Between a servo motor's pinion and the first gear wheel of a press drive there is a gap, and this gear bridges it. Stations count forward from the floor of its rear bearing seat.

- Pinion: module 1, 20°, 33 teeth, centre distance 35. Wheel: 96 teeth, centre distance 66.5. Both are unshifted and run from station 10 to 24.
- Bearings: one 6001 (12 × 28 × 8, inner ring 17.1 outside) at each end. The front seat's floor is at 34.2; the shaft needs 0.2 end play. Both floors are bored out 24 across, to stations −1 and 35, so that they touch only the outer rings.
- Free room between the housing walls: stations 8 to 26, radius 22.
- 310 N at each mesh at full load, 2,676 rpm, both directions.
- Grease lubricated.
- 300 a year.

The centre distances leave one answer for the teeth: 2 × 35 − 33 = 37, and (37 + 96) / 2 = 66.5 agrees. They are 16 wide against the mates' 14, so a millimetre of misplacement either way still gives full contact.

Each tooth meshes twice a turn and is bent both ways. The bending is mild, about 60 N/mm² over 14 mm, so wear decides: 16MnCr5, hobbed and case hardened.

Gear and journals are one piece, 34 long, with no key or fit between them. Shoulders 16 mm across keep the teeth 1 mm from each bearing and touch only the inner rings. The journals are 12.01 mm, tight in the bearings.

Hobbing and grinding both run between the same 4 mm centre holes, which keeps the teeth true to the journals. A half-round relief, 1.5 wide, at each shoulder lets the wheel run out.

The part in build123d (millimetres):

```python
"""Idler gear. Spans the way from the motor's pinion to the gear wheel; it is one with its two journals."""

from collections import namedtuple
from math import acos, cos, pi, radians, sin, tan
from build123d import *

EDGE = 0.5
RELIEF_W = 1.5
CENTRE_D = 4
BASE_T = 26
Gear = namedtuple("Gear", "module teeth shift width")
Bearing = namedtuple("Bearing", "bore inner outside width")
IDLER = Gear(1, 37, 0, 16)
BACKLASH, PRESSURE_ANGLE = 0.06, 20
B6001 = Bearing(12, 17.1, 28, 8)
B6003 = Bearing(17, 22.8, 35, 10)
ABUTMENT = 4
JOURNAL_TIGHT = 0.01
FIRST_FLOOR_X, SECOND_FLOOR_X = -44, -69  # the housing's walls behind this gear and behind the next stage; names in _X count forward from the housing's front face, at the brief's station 52
IDLER_X, COUNTER_X = FIRST_FLOOR_X - B6001.width, SECOND_FLOOR_X - B6003.width
IDLER_L, COUNTER_L = [B6001.width - BASE_T - x for x in (IDLER_X, COUNTER_X)]
DOWN = (Align.CENTER, Align.CENTER, Align.MAX)


def front(z):
    """A face that looks along +Z."""
    return Plane.XY.offset(z)


def on(plane, points=((0, 0),)):
    """Mouths of holes in a face."""
    return [plane.location * Pos(*p) for p in points]


def behind(z, points=((0, 0),)):
    """Mouths of holes in a face that looks along -Z."""
    return [Pos(*p, z) * Rot(180, 0, 0) for p in points]


def turn(*outline, mode=Mode.ADD):
    """Revolves an outline of (diameter, z) about Z."""
    with BuildSketch(Plane.XZ) as half:
        Polygon(*[(d / 2, z) for d, z in outline], align=None)
    revolve(half.sketch, Axis.Z, mode=mode)


def ring(bore, d, z0, z1, edge=0.0, mode=Mode.ADD):
    """A ring or disc with its outer edges broken."""
    outside = [(d - 2 * edge, z0), (d, z0 + edge), (d, z1 - edge), (d - 2 * edge, z1)] if edge else [(d, z0), (d, z1)]
    turn((bore, z0), *outside, (bore, z1), mode=mode)


def relief(d, shoulder, way):
    """The wheel's half-round run-out on a ground seat, which lies on that side of its shoulder."""
    with Locations((0, 0, shoulder + way * RELIEF_W / 2)):
        Torus(d / 2, RELIEF_W / 2, mode=Mode.SUBTRACT)


def journal(size, shoulder, end):
    """A shaft's ground end, tight in its bearing."""
    way = 1 if end > shoulder else -1
    ring(0, size.bore + JOURNAL_TIGHT, *sorted((shoulder - way * EDGE, end)), EDGE)
    relief(size.bore + JOURNAL_TIGHT, shoulder, way)


def centre_hole(mouths, d=CENTRE_D):
    with Locations(*mouths):
        Cone(0, d / 2, d / 2 / tan(radians(30)), align=DOWN, mode=Mode.SUBTRACT)


def tip_diameter(gear):
    return gear.module * (gear.teeth + 2 + 2 * gear.shift)


def gear_face(gear):
    """An involute spur gear with a tooth on +X."""
    module, teeth, shift, _ = gear
    alpha, pitch_r = radians(PRESSURE_ANGLE), module * teeth / 2
    base_r, root_r, tip_r = pitch_r * cos(alpha), pitch_r + module * (shift - 1.25), tip_diameter(gear) / 2
    thickness = module * (pi / 2 + 2 * shift * tan(alpha)) - BACKLASH

    def half_angle(r):
        a = acos(min(base_r / r, 1))
        return thickness / (2 * pitch_r) + tan(alpha) - alpha - tan(a) + a

    foot_r = root_r + 0.3 * module
    flank = [(root_r, half_angle(foot_r) + 0.2 * module / root_r)] + [(r, half_angle(r)) for r in (foot_r + (tip_r - foot_r) * k / 5 for k in range(6))]
    edges, step = [], 2 * pi / teeth
    for k in range(teeth):
        at = lambda r, a: Vector(r * cos(k * step + a), r * sin(k * step + a))
        rising, falling = [at(r, -a) for r, a in flank], [at(r, a) for r, a in reversed(flank)]
        edges += [Edge.make_spline(rising), Edge.make_three_point_arc(rising[-1], at(tip_r, 0), falling[0]),
                  Edge.make_spline(falling), Edge.make_three_point_arc(falling[-1], at(root_r, step / 2), at(root_r, step - flank[0][1]))]
    return Face(Wire(edges))


def toothed(gear, z):
    """A gear's body from its rear face at z."""
    extrude(gear_face(gear).moved(Pos(0, 0, z)), gear.width, dir=(0, 0, 1))


shoulders = (B6001.width, IDLER_L - B6001.width)
with BuildPart() as idler:
    toothed(IDLER, (IDLER_L - IDLER.width) / 2)
    ring(0, B6001.bore + ABUTMENT, *shoulders)
    for shoulder, end in zip(shoulders, (0, IDLER_L)):
        journal(B6001, shoulder, end)
    centre_hole(behind(0) + on(front(IDLER_L)))

result = idler.part
```
